One block joins a vacuum oven's chamber to its pump valve, gauge and air vent. It sits on a flat steel stand. Datum: the axis of the chamber's pipe, at the stand's surface.

- The pipe ends in a 13.8 mm plug, 9.5 mm high, with an O-ring (11 x 2) centred 6 mm up. It rises up to 1 mm when hot.
- Two M5 screws come from below, 35 mm left and right, reaching 7 mm in.
- Valve: R1/4 male taper, entering from the right. Its body hangs 14 mm below its own axis, over the stand. Its wheel is 45 mm across, centred 17 mm beyond the port.
- Gauge: R1/8 male taper, upright; dial 53 mm across, facing front.
- Vent: G1/8 male, upright, on a 14 mm copper ring; cap 22 mm across.
- Pump flow 50 l/min. Gauge and vent must work with the valve shut.
- 100 N backward on the wheel.
- Rough vacuum, air and water vapour; 200 a year.

Three fittings need tight threads in one solid piece, so this is free-cutting brass bar, 20 x 25 x 122 mm, drilled and milled, then nickel plated. One 6 mm bore runs lengthwise from the valve's port to the gauge, passing 28 mm², ample for the pump. Gauge and vent open into it ahead of the valve.

The bore's axis is 15 mm above the stand. That keeps the valve's body 1 mm clear, and leaves 2 mm of brass between the M5 holes and the bore, provided that these holes end flat, as drawn. A common 118° drill point would go 1.3 mm deeper and leave only 0.7 mm, so finish them with a flat-ended cutter, 10 mm deep.

The vent stands directly over the pipe, so one upright hole serves both. The gauge is 57 mm to the left, which leaves about 20 mm between dial and vent cap for fingers. The valve's port is 56 mm to the right.

The pipe's socket is reamed to 14 mm, which squeezes the O-ring by 25%. It is 13 mm deep, so the plug has 3.5 mm to rise, and a 30° lead-in protects the ring.

CAD program (FreeCAD, mm):

```python
"""Manifold. The origin is on the pipe's axis, 15 mm above the stand's surface, at the lengthwise bore's axis; x points right and z up."""

import FreeCAD as App
import Part
from FreeCAD import Vector
from math import radians, tan

R14, R18, G18 = (13.157, 1.337), (9.728, 0.907), (9.728, 0.907)
M5 = (5, 0.8)
RUN_OUT = 2.5
EDGE = 0.5
BAR, BAR_DROP, BAR_LEFT, BAR_RIGHT, BAR_BORE = 20, 15, -66, 56, 6
BAR_SCREWS, BAR_TAP, BAR_RUN_OUT = [(-35, 0), (35, 0)], 8.5, 1.5
PORT_TAP = 10.5
NIPPLE_BORE = 14
NIPPLE_DEPTH = 13
LEAD_IN = 1.3
GAUGE_X = -57

UPRIGHT = App.Placement()
ALONG_X = App.Placement(Vector(0, 0, 0), App.Rotation(Vector(1, 1, 1), 120))  # z to x, x to y


def at(x, y):
    return App.Placement(Vector(x, y, 0), App.Rotation())


def rod(d, z0, z1, place=UPRIGHT):
    cylinder = Part.makeCylinder(d / 2, abs(z1 - z0), Vector(0, 0, min(z0, z1)))
    return cylinder.transformed(place.toMatrix())


def tap_drill(thread):
    return round(thread[0] - thread[1], 1)


def tapped(thread, mouth, depth, run_out=RUN_OUT, place=UPRIGHT):
    """A blind tapped hole from z = mouth, downward if depth is negative."""
    return [
        rod(thread[0], mouth, mouth + depth, place),
        rod(tap_drill(thread), mouth, mouth + depth + (run_out if depth > 0 else -run_out), place),
    ]


bar = Part.makeBox(BAR_RIGHT - BAR_LEFT, BAR, BAR / 2 + BAR_DROP, Vector(BAR_LEFT, -BAR / 2, -BAR_DROP))
bar = bar.makeFillet(2 * EDGE, [e for e in bar.Edges if e.BoundBox.XLength > 1])

holes = [
    rod(NIPPLE_BORE, -BAR_DROP, NIPPLE_DEPTH - BAR_DROP),  # socket for the pipe's plug
    rod(NIPPLE_BORE - 0.2, -BAR_DROP, NIPPLE_DEPTH + 1 - BAR_DROP),
    Part.makeCone(NIPPLE_BORE / 2 + LEAD_IN * tan(radians(30)), NIPPLE_BORE / 2, LEAD_IN, Vector(0, 0, -BAR_DROP)),
    rod(BAR_BORE, GAUGE_X, BAR_RIGHT, ALONG_X),
]
holes += tapped(R14, BAR_RIGHT, -PORT_TAP, place=ALONG_X)  # Rp1/4 for the valve
holes.append(rod(G18[0], -BAR, BAR))  # G1/8 for the vent
holes += tapped(R18, BAR / 2, -PORT_TAP, place=at(GAUGE_X, 0))  # Rp1/8 for the gauge
for x, y in BAR_SCREWS:
    holes += tapped(M5, -BAR_DROP, BAR_TAP, BAR_RUN_OUT, at(x, y))

for hole in holes:
    bar = bar.cut(hole)

result = bar.removeSplitter()
Part.show(result)
```
